Cameras look down on the strip at the machine's inlet and on the packages at its outlet. Each needs a post on the steel table. Take the table's top and the post's face toward the camera as datums. The table has two M5 threads, 26 mm apart and 24 behind that face. A camera arm lies against the face, nominally with its middle at a height of 330, and has two M5 threads, one 16 above the other. For focusing, the arm must move anywhere between 295 and 335 and be clamped there. Camera and ring light weigh 0.3 kg and hang 130 in front of the face; with the arm they load the post with about 0.45 N m. Presses run nearby at up to 100 strokes a minute. Stray reflections would disturb the picture. Two posts go into each of 40 machines a year.

The post is an angle milled in one piece from a block of 6061-T6 aluminium, so no joint between foot and upright can slip and spoil the camera's aim. The upright is 40 mm wide, 8 thick and 360 high. A vertical slot, 5.5 wide from 280 to 350, takes both of the arm's M5 screws. As they sit 16 apart, the arm's middle can travel from about 291 to 339, which covers the focusing range, and two screws in one slot also keep the arm from turning. Strength is no issue: beside the slot the bending stress is 450 / (34.5 x 8² / 6) = 1.2 MPa. The foot reaches 36 back, away from the camera, with two holes over the table's threads and a fillet of 8.5 in the corner. Black anodising keeps reflections down.

CAD program (CadQuery, mm):

```python
"""Camera post."""

import cadquery as cq


def pair(across, along, x=0, y=0):
    """Two points opposite each other about (x, y)."""
    return [(x - across / 2, y - along / 2), (x + across / 2, y + along / 2)]


CLEARANCE = {3: 3.4, 4: 4.5, 5: 5.5, 6: 6.6, 8: 9, 10: 11, 12: 13.5, 16: 17.5}
STAND_T, STAND_FOOT, STAND_SCREWS = 8, 36, pair(26, 0, 0, 24)  # angle stands
CAMERA_H = 330


def angle_stand(width, height):
    """An upright with its face on y = 0 and its foot toward +y."""
    return (
        cq.Workplane("YZ")
        .polyline([(0, 0), (STAND_FOOT, 0), (STAND_FOOT, STAND_T), (STAND_T, STAND_T), (STAND_T, height), (0, height)])
        .close()
        .extrude(width / 2, both=True)
        .edges(cq.selectors.NearestToPointSelector((0, STAND_T, STAND_T)))
        .fillet(8.5)
        .copyWorkplane(cq.Workplane("XY", origin=(0, 0, STAND_T)))
        .pushPoints(STAND_SCREWS)
        .hole(CLEARANCE[5], STAND_T)
    )


# slot for focusing
slot = (
    cq.Workplane("XZ", origin=(0, 0, CAMERA_H - 15))
    .rect(2 * 2.75, 70)
    .extrude(-STAND_T)
    .edges("|Y")
    .fillet(2.7)
)

post = angle_stand(40, CAMERA_H + 30).cut(slot)

result = post
```
